- A fixed, upright post on which a robot's camera head turns without end.
- Datum: the base's seat face, on the axis; heights in mm.
- Base: 22 mm pilot bore, a 62 mm well round the seat, four M5 screws from below on a 40 mm circle, reaching 8 mm past the seat.
- Two bearings, 20 × 32 × 7 mm, inner ring shoulder 23.8 mm, at heights 14 to 21 and 81 to 88. The turning neck starts at 14.
- A worm wheel's hub, 20 mm bore, from 88 to 111.5, held against turning by two opposite M5 set screws at 93.5. An M20 × 1 locknut, 6 mm high, sits on it and sets the bearings.
- A slip ring capsule of 12.4 mm goes in from the top; its leads leave below.
- Loads: 200 N sideways at height 150; 6 N m of twist.
- Damp, outdoors. 60 a year.

The slip ring fixes the bore at 12.5 mm and the bearings fix the outside at 20 mm, so I check what is left. At the lower bearing's shoulder the push gives 200 × 136 = 27,200 N mm on 665 mm³, or 41 MPa. Stainless 303 carries that easily, turns cleanly and needs no plating on its ground seats.

Everything slides on from the top over one 20 mm diameter. A 23.5 mm shoulder carries the lower inner ring without touching its outer one. Below it, a flange 54 mm wide and 8 mm thick holds the M5 threads, and a 5 mm pilot centres it in the base.

Two flats, 9.5 mm from the axis, take the hub's set screws, so their burrs don't jam the hub. A groove 2 mm wide under the thread lets the locknut run down fully.

The model, in build123d:

```python
"""Pan spindle. z = 0 is the head's tilt axis, 150 mm above the base's seat face."""

import math
from build123d import *

UP = (0, 0, 1)
DOWN = (0, 0, -1)
UNDER = (Align.CENTER, Align.CENTER, Align.MAX)
BOTH = (1, -1)


def at(point, way=UP, x=None):
    """A place whose z points along way: screws and holes go in against it."""
    return Location(Plane(point, x_dir=x, z_dir=way))


def polar(r, angle):
    return r * math.cos(math.radians(angle)), r * math.sin(math.radians(angle))


def circle_of(d, count, first=45):
    return [polar(d / 2, first + 360 * k / count) for k in range(count)]


SPINDLE_SEAT = -150
SPINDLE_PILOT = 22
SPINDLE_SCREWS = circle_of(40, 4)
HEAD_BEARING = (20, 32, 7, 23.8)
CASE_BOTTOM = -76
CASE_FLOOR = 8
FLOOR = CASE_BOTTOM + CASE_FLOOR
BOSS_H = 6
PAN_BEARING_Z = (-136, FLOOR + BOSS_H - HEAD_BEARING[2])
WORM_H = 22
WHEEL_FACE = 10
WHEEL_TOP = WORM_H + WHEEL_FACE / 2
WHEEL_SET_H = 11.5
WHEEL_HUB_TOP = WHEEL_TOP + 2.5
SHAFT_FLAT, SHAFT_BORE, FLAT_L = 9.5, 12.5, 8
SPINDLE_TOP = FLOOR + WHEEL_HUB_TOP + 8
SPINDLE_OUT = [(SPINDLE_PILOT - 0.05, SPINDLE_SEAT - 5, 0.5), (SPINDLE_PILOT - 0.05, SPINDLE_SEAT), (54, SPINDLE_SEAT, 0.5), (54, SPINDLE_SEAT + 8, 0.5), (23.5, SPINDLE_SEAT + 8), (23.5, PAN_BEARING_Z[0]),
               (20, PAN_BEARING_Z[0]), (20, FLOOR + WHEEL_HUB_TOP - 2), (18.4, FLOOR + WHEEL_HUB_TOP - 2), (18.4, FLOOR + WHEEL_HUB_TOP), (20, FLOOR + WHEEL_HUB_TOP), (20, SPINDLE_TOP, 0.7)]
SPINDLE_IN = [(SHAFT_BORE, SPINDLE_SEAT - 5), (SHAFT_BORE, SPINDLE_TOP)]


def chamfered(profile):
    """A turned profile as (diameter, z), with each listed chamfer cut off its corner."""
    points, out = [Vector(p[0] / 2, p[1]) for p in profile], []
    for k, p in enumerate(profile):
        near = (points[k - 1], points[(k + 1) % len(points)])
        out += [points[k] + (q - points[k]).normalized() * p[2] for q in near] if len(p) > 2 else [points[k]]
    return [(2 * p.X, p.Y) for p in out]


def closed(outside, inside=()):
    """The whole half section of a turned piece; what has no bore closes on the axis."""
    inside = list(inside) or [(0, outside[0][1])]
    if inside[-1][1] < outside[-1][1]:
        inside += [(0, inside[-1][1])] * bool(inside[-1][0]) + [(0, outside[-1][1])]
    return chamfered([*outside, *inside[::-1]])


def outline(points, plane=Plane.XY, radius=0):
    with BuildSketch(plane) as sketch:
        with BuildLine():
            Polyline(*points, close=True)
        make_face()
        if radius:
            fillet(sketch.vertices(), radius)
    return sketch.sketch


def half_section(profile):
    return outline([(d / 2, z) for d, z in profile], Plane.XZ)


def on_level(points, z, way=UP):
    return [at((x, y, z), way) for x, y in points]


def holes(places, d, depth):
    with Locations(*places):
        Cylinder(d / 2, depth, align=UNDER, mode=Mode.SUBTRACT)


def flats(heights):
    """A pair of flats across x for the set screws of each hub."""
    with Locations(*[(s * (SHAFT_FLAT + 1), 0, z) for z in heights for s in BOTH]):
        Box(2, 12, FLAT_L, mode=Mode.SUBTRACT)


SPINDLE_FLATS = [FLOOR + WHEEL_SET_H]

with BuildPart() as part:
    revolve(half_section(closed(SPINDLE_OUT, SPINDLE_IN)), Axis.Z)
    flats(SPINDLE_FLATS)
    holes(on_level(SPINDLE_SCREWS, SPINDLE_SEAT, DOWN), 5, 8)

result = part.part
```
